- Joins an upright traction motor to the gearbox below it. The whole drive swings ±90° to steer.
- Datum: the top of the slewing ring's inner race, on the steering axis.
- From below, the gearbox's spigot rises 8 mm at 115 mm diameter. Six M8 × 90 screws on a 139 mm circle hang the gearbox from this part, through 54 mm of ring and gear.
- Above, the motor's face must sit at 40 mm, where its shaft fits the gearbox. It has a 110 mm pilot, 4 mm long, a 200 mm flange and four M8 screws on a 182 mm circle.
- A fixed plate surrounds the drive: a 180 mm hole, top face at 17 mm.
- Load: 27 N m of brake torque and 28 kg of motor and brake.
- Motor and gearbox shafts must line up. 200 a year.

The fixed plate forces a step. Below its top face the part must turn inside a 180 mm hole, and above it must reach the motor's 182 mm bolt circle. So it has a 164 mm boss, 24 high, under a 200 mm rim, 16 thick. The boss clears the hole by 8 mm all round and the rim passes 7 mm over the plate.

It is turned from C45 hollow bar. One stepped bore centres both shafts: 115.04 mm and 9 deep for the spigot, then 110.04 for the motor's pilot.

The six gearbox screws sit in 15 mm counterbores, 16 deep, so that their heads lie under the motor. They grip 24 mm here and 54 below, which leaves 12 mm of thread in the gearbox. Four M8 threads through the rim take the motor. At the 91 mm radius, 27 N m is only 74 N a screw, so the layout sets the sizes and not the torque.

The part in CadQuery (millimetres):

```python
"""Motor flange. One stepped bore centres it on the gearbox's spigot and takes the motor's pilot."""

import cadquery as cq

CLEAR = {3: 3.4, 4: 4.5, 5: 5.5, 6: 6.6, 8: 9, 10: 11, 12: 13.5, 16: 17.5}
SLEW = (115, 240, 28)
SLEW_INNER_BOLTS = (139, 6)
GEARBOX_SPIGOT = 8
FLANGE_D, FLANGE_H, FLANGE_T, MOTOR_PILOT, MOTOR_BOLTS = 200, 40, 16, 110, (182, 4, 45)


def circle(d, count, start=0):
    return {"radius": d / 2, "startAngle": start, "angle": 360, "count": count}


def turned(*profile):
    """A round piece from its half section (radius, z), on the XZ plane."""
    return cq.Workplane("XZ").polyline(profile).close().revolve(360, (0, 0, 0), (0, 1, 0))


r, boss, rim, under = MOTOR_PILOT / 2 + 0.02, 82, FLANGE_D / 2, FLANGE_H - FLANGE_T
seat, depth = SLEW[0] / 2 + 0.02, GEARBOX_SPIGOT + 1
piece = turned((seat + 1, 0), (boss - 1, 0), (boss, 1), (boss, under), (rim, under), (rim, FLANGE_H - 1), (rim - 1, FLANGE_H), (r + 1, FLANGE_H), (r, FLANGE_H - 1),
               (r, depth), (seat, depth), (seat, 1))
piece = (
    piece.faces(">Z").workplane(origin=(0, 0, FLANGE_H))
    .polarArray(**circle(*SLEW_INNER_BOLTS))
    .cboreHole(CLEAR[8], 15, FLANGE_T)
)
piece = (
    piece.faces(">Z").workplane(origin=(0, 0, FLANGE_H))
    .polarArray(**circle(*MOTOR_BOLTS))
    .hole(8, FLANGE_T)
)

result = piece
```
